This plate closes the top of a small racing quadcopter and carries its battery. Measure from the centre of the craft, nose toward −x, heights from the plate's underside.

It rests on four spacers at (−56.3, ±13.5) and (31.5, ±11), held by M3 countersunk screws with 6 mm, 90-degree heads. Two upright camera plates push tabs into it from below at x = −47.3 and −31.3, y = ±15. Each tab is 6.8 mm long in x, 1.5 mm thick and 1.9 mm high, and mustn't stand proud.

Between them a camera with a 15 mm lens tilts up to 45 degrees about a cross axis at x = −39, 15.5 mm below. The lens must come through.

A 165 g battery sits on top at x = −6 under a 20 mm strap and presses with 13 N. An aerial socket with a 6.35 mm thread goes near the tail, with tied cables nearby. Aim for under 10 g. The router can't cut carbon or glass fibre. Yearly need: 3,000.

Phenolic laminate 2 mm thick is enough here, and aluminium would weigh nearly twice as much. The most stressed section, near the battery's middle, keeps 42 − 20 − 4 = 18 mm of width beside a window and two strap slots. With 279 N mm at most, that is 23 MPa.

The nose is a fork 19 mm wide, which leaves 2 mm on each side of the lens. It is cut back to x = −40.5. At 45 degrees the lens's rear edge crosses the underside near x = −43.9, so it clears.

The countersinks go 1.3 mm deep over 3.4 mm holes and leave 0.7 mm of straight wall. The four tab slots are 8 × 1.6 mm. Their 0.5 mm lead-ins help all four tabs find their way at once, but they are on the underside. The sheet is therefore cut there first, then turned over, routed and countersunk. An 8 mm hole takes the aerial socket between washers, and six small slots take cable ties.

The part in CadQuery (millimetres):

```python
"""Top plate."""

from math import cos, radians, sin
import cadquery as cq

TOP_T = 2
THIN_T = 1.5  # camera plates
STRAP_SLOT = (22.5, 2)  # for a 20 mm battery strap
TIE_SLOT = (3.5, 2)  # for a 2.5 mm cable tie
TIE_SLOT_R = 0.8
M3_HOLE_MEDIUM = 3.4  # ISO 273, medium
FLAT_HEAD_D = 6  # DIN 7991
FRONT_STANDOFF = (-56.3, 13.5)
REAR_STANDOFF = (31.5, 11)
EAR_R = 4
NOSE_HALF_W = FRONT_STANDOFF[1] + EAR_R
FORK_HALF_W = FRONT_STANDOFF[1] - EAR_R
TAIL_HALF_W = REAR_STANDOFF[1] + EAR_R
FORK_X = -40.5
FORK_R = 3
WING_HALF_W = 21
WING_X = (-28.5, -19, 7, 16.5)  # where a wing starts, is at full width, and has ended
WING_R = 10
HORN_ROOT_ANGLE = 5  # on the rear ear
HORN_ROOT_R = 4
HORN_TIP_ANGLE = 78  # on the notch
HORN_TIP_R = 1.4
TAIL_NOTCH_X = 39
TAIL_NOTCH_R = 4.7
WINDOW = (10, 20)
WINDOW_R = 2
WINDOWS = ((-25.5, 0), (-10.5, 0))
TOP_STRAP = (-6, 16.5)
TAIL_SLOT = (12.5, 2)
TAIL_SLOT_AT = (13, 5.8)
TOP_TIE = (7.5, 12)
TOP_TIE_PITCH = 8
TOP_TIE_COUNT = 3
ANTENNA_HOLE_D = 8  # takes an SMA bulkhead socket (6.35 thread) between washers
ANTENNA_X = 27.5
CAMERA_GAP = 28.5  # takes a full-size FPV camera, 28 to 28.5 over its mounting bosses
CAMERA_PLATE_Y = (CAMERA_GAP + THIN_T) / 2
TAB_X = (-47.3, -31.3)  # middles of each camera plate's two tabs
TAB_SLOT = (8, THIN_T + 0.1)  # cut 0.1 over the thin sheet as gauged: a plate can't lean far enough to stay leaning
TOP_SLOT_LEAD_IN = 0.5  # on the underside


def polar(radius, angle, centre=(0, 0)):
    return centre[0] + radius * cos(radians(angle)), centre[1] + radius * sin(radians(angle))


def both_sides(*points):
    return [(x, side * y) for x, y in points for side in (-1, 1)]


def round_corners(body, *corners):
    """Rounds the body's upright edges at each (point, radius), on both sides."""
    for point, radius in corners:
        for x, y in both_sides(point):
            body = body.edges(cq.selectors.NearestToPointSelector((x, y, TOP_T / 2))).fillet(radius)
    return body


STANDOFFS = both_sides(FRONT_STANDOFF, REAR_STANDOFF)
TOP_TAB_SLOTS = both_sides(*((x, CAMERA_PLATE_Y) for x in TAB_X))
TOP_TIES = both_sides(*((TOP_TIE[0] + k * TOP_TIE_PITCH, TOP_TIE[1]) for k in range(TOP_TIE_COUNT)))


def top_blank():
    wing = list(zip(WING_X, (NOSE_HALF_W, WING_HALF_W, WING_HALF_W, TAIL_HALF_W)))
    horn_root = polar(EAR_R, HORN_ROOT_ANGLE, REAR_STANDOFF)
    horn_tip = polar(TAIL_NOTCH_R, HORN_TIP_ANGLE, (TAIL_NOTCH_X, 0))
    notch_floor = (TAIL_NOTCH_X - TAIL_NOTCH_R, 0)
    ear_middle = polar(EAR_R, (90 + HORN_ROOT_ANGLE) / 2, REAR_STANDOFF)
    blank = (
        cq.Workplane("XY")
        .moveTo(FORK_X, -FORK_HALF_W)
        .lineTo(FORK_X, FORK_HALF_W)
        .lineTo(FRONT_STANDOFF[0], FORK_HALF_W)
        .threePointArc((FRONT_STANDOFF[0] - EAR_R, FRONT_STANDOFF[1]), (FRONT_STANDOFF[0], NOSE_HALF_W))
        .polyline([*wing, (REAR_STANDOFF[0], TAIL_HALF_W)], includeCurrent=True)
        .threePointArc(ear_middle, horn_root)
        .lineTo(*horn_tip)
        .threePointArc(notch_floor, (horn_tip[0], -horn_tip[1]))
        .lineTo(horn_root[0], -horn_root[1])
        .threePointArc((ear_middle[0], -ear_middle[1]), (REAR_STANDOFF[0], -TAIL_HALF_W))
        .polyline([*((x, -y) for x, y in reversed(wing)), (FRONT_STANDOFF[0], -NOSE_HALF_W)], includeCurrent=True)
        .threePointArc((FRONT_STANDOFF[0] - EAR_R, -FRONT_STANDOFF[1]), (FRONT_STANDOFF[0], -FORK_HALF_W))
        .close()
        .extrude(TOP_T)
    )
    return round_corners(
        blank,
        ((FORK_X, FORK_HALF_W), FORK_R),
        (horn_root, HORN_ROOT_R),
        (horn_tip, HORN_TIP_R),
        *((corner, WING_R) for corner in wing),
    )


def rounded_slots(points, size, radius):
    return cq.Workplane("XY").pushPoints(points).rect(*size).extrude(TOP_T).edges("|Z").fillet(radius)


def slots(points, size):
    return cq.Workplane("XY").pushPoints(points).slot2D(*size).extrude(TOP_T)


def on_tab_slot(edge):
    centre = edge.Center()
    return centre.x < WING_X[1] and abs(abs(centre.y) - CAMERA_PLATE_Y) < TAB_SLOT[1] / 2 + 0.01


plate = (
    top_blank()
    .cut(rounded_slots(WINDOWS, WINDOW, WINDOW_R))
    .cut(slots(both_sides(TOP_STRAP), STRAP_SLOT))
    .cut(slots(both_sides(TAIL_SLOT_AT), TAIL_SLOT))
    .cut(rounded_slots(TOP_TIES, TIE_SLOT, TIE_SLOT_R))
)

# camera plate slots
plate = plate.cut(slots(TOP_TAB_SLOTS, TAB_SLOT))
plate = plate.faces("<Z").edges().filter(on_tab_slot).chamfer(TOP_SLOT_LEAD_IN)

plate = (
    plate.faces(">Z")
    .workplane(origin=(0, 0, 0))
    .pushPoints(STANDOFFS)
    .cskHole(M3_HOLE_MEDIUM, FLAT_HEAD_D, 90)
)

result = plate.cut(cq.Workplane("XY").center(ANTENNA_X, 0).circle(ANTENNA_HOLE_D / 2).extrude(TOP_T))
```
